Lid of a sputtering chamber, hung from a hoist arm. Places (mm) are radius/angle about the chamber's axis, 0° front, 90° right.
- Chamber rim: 634 to 686 across, O-ring 652 × 6.
- Three cathodes, at 180/90°, 180°, 270°: sleeve 185.7 passes through; above, O-ring 196 × 4 and six M6 on 239; below, three M4 on 225; first screws outward.
- Etch plate, 180/0°: three M6 on 140 below, first inward.
- Shutter, on axis: shaft 12; four M6 on 58 above, diagonal; two M4 on 44 below, sideways.
- Hoist arm, toward 130°: four M12, 276 and 322 out, 40 either side.
- Deck: M8 at 173.3/±43.8° and 226.3/±135°.
- Covers: M6 at 304/0° and ±42°, 306/114°, 147° and 225°.
- Skirts below: M4 at 284/45° and every 90°.
- Gas: M10 × 1 at 223.9/29.4°.
- Lifting eyes: M10 at 305/67° and every 90°.
- Air load 34 kN; argon and oxygen plasma, 3e-6 mbar; 20 a year.

Air bends this flat disc with 34 kN, and that sets its thickness. A solid plate of 25 mm, held at the rim, sees 1.24 × 0.1 × (329/25)² = 21 MPa. The three 186 mm cathode holes take half of the circle they lie on, so I reckon with double, about 43 MPa. 304L yields at 170. The sag is to be measured.

Only the cathode holes, the shutter's 14 mm hole and the gas thread go through. All other threads are blind, so no screw can let in air from outside. Those on the underside would trap air and let it seep into the vacuum, so what is screwed in there must be vented. The deepest, for the lifting eyes, go 21 mm down and leave 4, of which a drill's point takes 2.6.

The lifting eyes' holes have 18 mm of thread, since the shank of an M10 eye bolt to DIN 580 is 17 long. In a hole of 16 its collar would stand 1 mm off the plate, and the shank could bend or break with the head hanging from it. The other 3 mm of depth are the tap's run-out.

Each cathode's O-ring lies in a groove in the upper face, 3.1 deep, which squeezes the 4 mm cord by 0.9. The ring hugs the groove's inner wall, since the vacuum draws it inward.

The underside stays plain at the rim, as a flat face for the chamber's O-ring. The plate is milled from a 686 mm disc and electropolished, to give off less gas.

The part in FreeCAD (millimetres):

```python
"""Top plate."""

import math
import FreeCAD as App
import Part
from FreeCAD import Vector

PLATE_D = 686
LID_LOW = 1302
LID_TOP = 1327
POST_ANGLE = 130
ARM_BOLTS = [(u, v) for u in (276, 322) for v in (-40, 40)]
STAY_ANGLES = (114, 147, 225)
STATION_R, TARGET_ANGLES = 180, (90, 180, 270)
CATHODE_PORT = 186
CATHODE_SEAL = (196, 4)
DECK_POSTS = [(-120, -125), (120, -125), (-160, 160), (160, 160)]
CENTRE = [(0, 0)]
Z = Vector(0, 0, 1)


def drill(d, start, end, at=CENTRE):
    return [Part.makeCylinder(d / 2, end - start, Vector(x, y, start)) for x, y in at]


def turned(*profile):
    """Revolves an outline of (diameter, z) about z."""
    points = [Vector(d / 2, 0, z) for d, z in profile]
    face = Part.Face(Part.makePolygon(points + points[:1]))
    return face.revolve(Vector(0, 0, 0), Z, 360)


def polar(r, angle):
    """A place round the chamber's axis: 0 degrees is the front, 90 the right."""
    return r * math.sin(math.radians(angle)), -r * math.cos(math.radians(angle))


def ring_of(circle, n, start=0):
    turns = [math.radians(start + 360 * k / n) for k in range(n)]
    return [(circle / 2 * math.cos(a), circle / 2 * math.sin(a)) for a in turns]


def about(centre, points):
    return [(centre[0] + x, centre[1] + y) for x, y in points]


def squeezed(cord):
    """The depth of an O-ring's groove: 23% squeeze."""
    return round(0.77 * cord, 1)


def groove_width(cord):
    return round(1.35 * cord, 1)


def face_groove(bore, cord, face, at=CENTRE):
    """The ring hugs the groove's inner wall."""
    low = face - squeezed(cord)
    outer = drill(bore + 2 * groove_width(cord), low, face, at)
    inner = drill(bore, low, face, at)
    return [o.cut(i) for o, i in zip(outer, inner)]


def placed(place, points):
    spots = [place.multVec(Vector(x, y, 0)) for x, y in points]
    return [(spot.x, spot.y) for spot in spots]


FINGER_SCREWS = ring_of(44, 2)
LID_T = LID_TOP - LID_LOW
ARM = App.Placement(Vector(0, 0, 0), App.Rotation(Z, POST_ANGLE - 90))  # x toward the hoist post
STATIONS = [
    App.Placement(Vector(*polar(STATION_R, angle), 0), App.Rotation(Z, angle - 90))
    for angle in TARGET_ANGLES
]  # x outward
CLAMP_BOLTS = ring_of(239, 6)
DARK_SCREWS = ring_of(225, 3)
ETCH_SCREWS = ring_of(140, 3, 90)
SKIRT_ANGLES = (45, 135, 225, 315)
SKIRT_SCREW_R = 284
FEEDTHROUGH_BOLTS = ring_of(58, 4, 45)
STAY_FOOT_R = 306
FRONT_LUG_ANGLES = (-42, 0, 42)
FRONT_BOLT_R = 304
FRONT_LUGS = [polar(FRONT_BOLT_R, a) for a in FRONT_LUG_ANGLES]
GAS_INLET = (110, -195)
HEAD_EYE_BOLTS = [polar(305, 67 + 90 * k) for k in range(4)]  # for lifting the head, clear of arm and cathodes


def make_top_plate():
    """z = 0 is its upper face."""
    plate = turned((14, 0), (PLATE_D - 2, 0), (PLATE_D, -1), (PLATE_D, 1 - LID_T), (PLATE_D - 2, -LID_T), (14, -LID_T))
    cuts = []
    for station in STATIONS:
        cuts += drill(CATHODE_PORT, -LID_T, 0, placed(station, CENTRE))
        cuts += face_groove(*CATHODE_SEAL, 0, at=placed(station, CENTRE))
        cuts += drill(6, -12, 0, placed(station, CLAMP_BOLTS))
        cuts += drill(4, -LID_T, 9 - LID_T, placed(station, DARK_SCREWS))
    cuts += drill(4, -LID_T, 9 - LID_T, FINGER_SCREWS)
    cuts += drill(4, -LID_T, 12 - LID_T, [polar(SKIRT_SCREW_R, a) for a in SKIRT_ANGLES])
    cuts += drill(6, -LID_T, 12 - LID_T, about(polar(STATION_R, 0), ETCH_SCREWS))
    cuts += drill(12, -18, 0, placed(ARM, ARM_BOLTS))
    cuts += drill(8, -15, 0, DECK_POSTS)
    cuts += drill(6, -15, 0, FEEDTHROUGH_BOLTS + FRONT_LUGS + [polar(STAY_FOOT_R, a) for a in STAY_ANGLES])
    cuts += drill(10, -LID_T, 0, [GAS_INLET])  # M10 x 1
    cuts += drill(10, -21, 0, HEAD_EYE_BOLTS)  # 18 of thread, for a shank of 17
    return plate.cut(cuts).removeSplitter()


result = make_top_plate()
Part.show(result)
```
